Design the middle casing of a survey boat's underwater motor, needed 20 times a year. It closes the magnetic circuit of two magnet arcs of 36.5 mm outer radius. Aluminium end bells plug in from both ends on spigots 73.92 mm in diameter and 10 mm long, each with an O-ring, and the motor needs 110 mm between the spigots' ends. From the front bell's shoulder, a 38.1 mm round boss for the shaft is welded on top at 45 mm, and a 3 mm fin below from 20 to 110 mm. Thrust of 140 N passes to the boss. The casing runs up to about half a metre under fresh or brackish water, and its ends must keep the motor's bearings in line.

The magnets need iron behind them, which rules out aluminium, so the shell is mild steel S235 tube. At 82.55 mm outside with a 4.76 mm wall, its 73 mm bore takes the magnet arcs with a thin glue gap.

It is 130 mm long: 110 mm for the motor and 10 mm for each spigot. Each end is bored to 74 mm, to a depth of 11 mm, and has a 1 mm lead-in that eases the O-ring past the edge. The wall there is still 4.3 mm.

Welding the boss and the fin pulls a tube out of round. The tube is therefore only sawn first, about 1 mm too long. After welding, each end is faced and bored in one clamping, the second clocked true to the first. The bells' shoulders seat on these faces, so the bells and their bearings line up.

Bare steel would rust, so the welded and bored shell is zinc plated all over, then powder coated with the fits masked. Water reaches the fits as far as the O-rings, so they keep their zinc: a layer of 0.01 mm leaves 0.06 mm of the spigots' 0.08 mm play.

The model, in FreeCAD:

```python
"""Pod shell."""

import FreeCAD as App
import Part
from FreeCAD import Vector

SHELL_D = 82.55
SHELL_WALL = 4.76
SHELL_L = 130
REGISTER_D = 74
REGISTER_L = 10


def turned(profile):
    """Revolves (radius, z) corners about z."""
    points = [Vector(x, 0, z) for x, z in profile]
    face = Part.Face(Part.makePolygon(points + points[:1]))
    return face.revolve(Vector(0, 0, 0), Vector(0, 0, 1), 360)


SHELL_R = SHELL_D / 2

r, bore, seat, deep = SHELL_R, SHELL_R - SHELL_WALL, REGISTER_D / 2, REGISTER_L + 1
end = [(bore, deep), (seat, deep), (seat, 1), (seat + 1, 0), (r, 0)]

result = turned(end + [(x, SHELL_L - z) for x, z in end[::-1]])
Part.show(result)
```
